On the right half of a floor robot, this spring pushes the bumper out again after each bump. It stands on a post with a 2.3 mm pilot hole; the datum is the post's axis at its top. The robot's centre lies 126.8 mm inward. The bumper's inner wall is a cylinder of 138.6 mm radius about that centre, and slides 3 mm backward, 15.5° off the line from post to centre. The chassis wall's outer face is 3.4 mm outward of the axis, flush with the post's top. A rib on it, 3.6 to 5 mm to the right, reaches 5.2 mm outward and ends 4 mm below the top. The spring must touch the bumper to the right of the post, with at least 0.5 N when it is out and at most 4 N when it is in, through years of bumps in household dust. We need 200,000 a year.

The force is small and the stroke repeats for years, so I want a thin metal blade, stamped and bent from full-hard 301 strip with the blade across the grain, because the foot's bend runs parallel to the blade and hard strip is apt to crack when it is bent along its grain. A foot lies on the post, with a 3.1 mm hole, and turns down at a 2 mm radius outside the wall. From there the blade runs 43 mm to the right, 8 mm high and 0.4 mm thick, and beyond its first 6 mm it leans outward, by 4 mm at the tip. That bend does lie along the grain, but it is only 6° at a 10 mm radius, which stretches the surface by 2%. The rib behind its root is there to stop it from turning round the single screw.

Unbent, the tip would lie 143.04 mm from the robot's centre, 4.44 mm past the bumper's inner wall, which slopes by 18° there. So the bumper bends it by 4.44 / cos 18° = 4.7 mm at rest, and by 7.3 mm when pushed in. With 38 mm free the rate is 3EI/L³ = 0.44 N/mm, which gives 2.1 and 3.2 N. The stress at full travel is about 575 MPa, well below the 965 MPa at which full-hard strip yields, and only some 210 MPa of it come and go with each bump.

The blade is this soft, and bent this far, because the rib holds it only roughly. Its back stands 5.3 mm outward of the post's axis, 0.1 mm clear of the rib, and tightening the screw can turn it through that gap. The rib is only 5 mm to the right, so the tip gives way by 0.1 × 43 / 5 = 0.86 mm. A straight blade 0.5 mm thick would be bent by only 0.8 mm at rest, and nothing would be left of the 0.5 N needed. The hole makes it worse, as the foot can slide outward on its screw while the blade turns, so I give it only 0.1 mm of play round the 2.9 mm screw. The tip then gives way by at most (0.1 + 0.1) × 43 / 5 - 0.1 = 1.6 mm, which leaves (4.7 - 1.6) × 0.44 = 1.4 N at rest. A rib or a leg that is 0.1 mm out of place would cost another 0.9 mm and still leave 1 N. Nothing stops the blade from turning outward, so its root must lie on the rib when the screw is tightened; a tip 1.5 mm too far out would still press with only 3.9 N when the bumper is in.

The tip's corners are rounded by 1 mm, but what rubs on the bumper is the upright edge between them. Left square, it would scrape the plastic at each bump, so it is coined round by 0.2 mm, with the burr on the inner side.

CAD program (CadQuery, mm):

```python
"""Right leaf. x runs to the right, y outward and z up; the post's axis is at y = -5.7 and its top at z = 0."""

import cadquery as cq

LEAF_HOLE = 3.1  # close round the 2.9 screw, so that the foot hardly slides
LEAF_POST_R = 126.8
LEAF_R = 132.5
LEAF_T = 0.4
LEAF_W = 8
LEAF_L = 43
LEAF_ROOT, LEAF_LEAN, LEAF_LEAN_R = 6, 4, 10  # where the blade begins to lean outward, how far its tip gets, and the radius of that bend
LEAF_TIP_R = 0.2  # coined on the edge that rubs on the bumper
LEAF_BEND = 2
LEAF_STRIP = 10, LEAF_T, LEAF_BEND, LEAF_R - LEAF_POST_R + 5, LEAF_BEND + 1 + LEAF_W  # width, thickness, bend radius, foot, leg


def angle_strip(width, t, r, foot, leg):
    """A strip that lies on z = 0 along -y to the foot's end and turns down into a leg, whose outer face is y = 0."""
    return (
        cq.Workplane("YZ")
        .moveTo(-foot, 0)
        .lineTo(-t - r, 0)
        .tangentArcPoint((-t, -r), relative=False)
        .lineTo(-t, -leg)
        .lineTo(0, -leg)
        .lineTo(0, -r)
        .tangentArcPoint((-t - r, t), relative=False)
        .lineTo(-foot, t)
        .close()
        .extrude(width / 2, both=True)
    )


def make_right_leaf():
    """Bumper spring: a foot for the post, and a blade along x that leans outward and whose rounded tip presses on the bumper."""
    leg = LEAF_STRIP[-1]
    side = (
        cq.Workplane("XY")
        .box(LEAF_L + 0.1, LEAF_LEAN + 2, LEAF_W, centered=False)
        .edges("|Y and >X")
        .fillet(1)
        .translate((0, -1, -leg))
    )
    blade = (
        cq.Workplane("XY", origin=(0, 0, -leg - 1))
        .polyline([
            (0, 0),
            (LEAF_ROOT, 0),
            (LEAF_L, LEAF_LEAN),
            (LEAF_L, LEAF_LEAN - LEAF_T),
            (LEAF_ROOT, -LEAF_T),
            (0, -LEAF_T),
        ])
        .close()
        .extrude(leg + 1)
        .edges("|Z")
        .edges(cq.selectors.BoxSelector((LEAF_ROOT - 1, -1, -leg - 1), (LEAF_ROOT + 1, 1, 0)))
        .fillet(LEAF_LEAN_R)
        .edges("|Z and >Y")
        .fillet(LEAF_TIP_R)
        .intersect(side)
    )
    hole = cq.Workplane("XY").center(0, LEAF_POST_R - LEAF_R).circle(LEAF_HOLE / 2).extrude(LEAF_T)
    return angle_strip(*LEAF_STRIP).union(blade).cut(hole)


result = make_right_leaf()
```
